We need 4,000 threaded seats a year for the levelling feet of a battery cabinet; each takes up to 3.3 kN upward from its foot, at the front with a loaded tray drawn out, and, in a shove, 1.4 kN sideways at the floor, up to 125 mm below the base plate's top. The seat sits on a 3 mm base plate with a 24 mm hole, and an M18 x 1.5 stem comes up through it. Taking the plate's top face as zero, the stem's tip stands at 42 mm with the foot fully in and at 17 mm with it levelled 25 mm out; the last 2 mm of the tip are a lead without full thread. A lock nut, 27 mm across flats, is tightened from below. Around the seat stands a square tube whose nearest inner walls are 16 mm from the stem's axis, and rivet tails cross above it from 22.4 mm upward.

The 3 mm plate is too thin to hold an M18 thread, so a turned boss of S235 is welded onto it and zinc plated with the base.

The boss is 20 mm high, which leaves 2.4 mm under the rivet tails. A spigot 3 mm long continues the thread through the plate, 23 mm in all. With the foot 25 mm out, 17 - 2 + 3 = 18 mm of full thread still engage, one stem diameter.

At 25 mm the boss has 3.5 mm of metal round the thread and stays 3.5 mm from the tube's nearest walls, room for a 3 mm fillet with 0.5 mm to spare. On the 79 mm of weld round it, weight and a shove put up to 3,300 / 79 + 1,410 x 125 / (π x 12.5²) = 401 N on each millimetre; this is to be load tested. The fillet has a throat of 2.1 mm and carries about 189 N/mm², under the 208 N/mm² allowed for a weld on S235. A 28 mm boss would leave a gap of only 2 mm: a 2 mm fillet there would carry about 230 N/mm², and a 3 mm one would run 1 mm into the tube's nearest walls. The boss laps only 0.5 mm onto the plate round the hole; that sets its height, and the weld takes the load. The model below shows only the seat, without the fillet.

The spigot, 23.7 mm in diameter, centres the seat in the 24 mm hole. It ends flush with the plate's underside, so the lock nut bears on it; over an open hole the nut would touch only a narrow rim of plate. Both outer ends have a 0.5 mm chamfer.

CAD program (CadQuery, mm):

```python
"""Foot seat."""

import cadquery as cq

EDGE_BREAK = 0.5
FOOT_PLATE_T = 3
FOOT_THREAD = 18
SEAT_D = 25  # leaves room for a 3 mm fillet inside the tube
SEAT_H = 20
SEAT_SPIGOT = 23.7
SEAT_SPIGOT_L = FOOT_PLATE_T

seat = (
    cq.Workplane("XY")
    .circle(SEAT_D / 2)
    .extrude(SEAT_H)
    .union(cq.Workplane("XY").circle(SEAT_SPIGOT / 2).extrude(-SEAT_SPIGOT_L))
    .faces("<Z or >Z")
    .edges()
    .chamfer(EDGE_BREAK)
    .faces(">Z")
    .workplane()
    .hole(FOOT_THREAD)
)

result = seat
```
